Hair winds itself round the side brushes of a robot vacuum and creeps up the shaft into the gearbox. A seal is needed between brush and chassis. Heights are in mm from the floor.

- Shaft: 6.4 round from 16 to 18, turning at 150 rpm with only 0.03 N m to spare for all drag.
- Above: the chassis's flat face at 18, with a 10.2 hole in which the gearbox's 10 mm boss sits flush.
- Beside: the heads of the gearbox's two screws, 5.6 across, hang from that face down to 15.6. Their centres are 8.5 from the shaft's axis, one on each side.
- Below: the brush hub's flat end at 15.9, about 9.5 across.
- It is renewed when the brush comes off, without tools of its own.
- Dry dust and hair; 200,000 a year.

Felt stops hair and dust, yet drags little on a turning shaft, and it needs no lubricant. A rubber lip would seal harder but take more of the small torque.

The space is 2.1 mm high and the ring is 2.5 mm thick, in soft felt, so that the hub squeezes it by 0.4 mm. A 2 mm ring would leave 0.1 mm open, and a hair, 0.05 to 0.1 mm thick, could creep through. At about 0.05 MPa on the 37 mm² over the hub's end, with a friction of 0.3 at a mean radius of 4 mm, that takes some 0.002 of the 0.03 N m. The bore is 6.6, which slips over the shaft by hand. At 11 mm outside it covers the 10.2 mm hole with 0.4 mm all round, so the ring gap beside the gearbox boss is closed too. It must not go wider: the screw heads begin 8.5 - 2.8 = 5.7 mm from the axis, 0.2 mm beyond the ring's edge, and the play in the bore can take 0.1 mm of that.

A plain flat ring can be cut from sheet on a steel-rule die, many at a stroke. The hub holds it in place, so it needs no glue and comes off with the brush.

The part in CadQuery (millimetres):

```python
"""Felt washer, about the shaft's axis, as it is before fitting. z = 0 is its underside, which the hub presses up to 15.9 above the floor."""

import cadquery as cq

bore = 6.6
d = 11
length = 2.5  # soft felt, which the hub squeezes to 2.1

result = cq.Workplane("XY").circle(d / 2).circle(bore / 2).extrude(length)
```
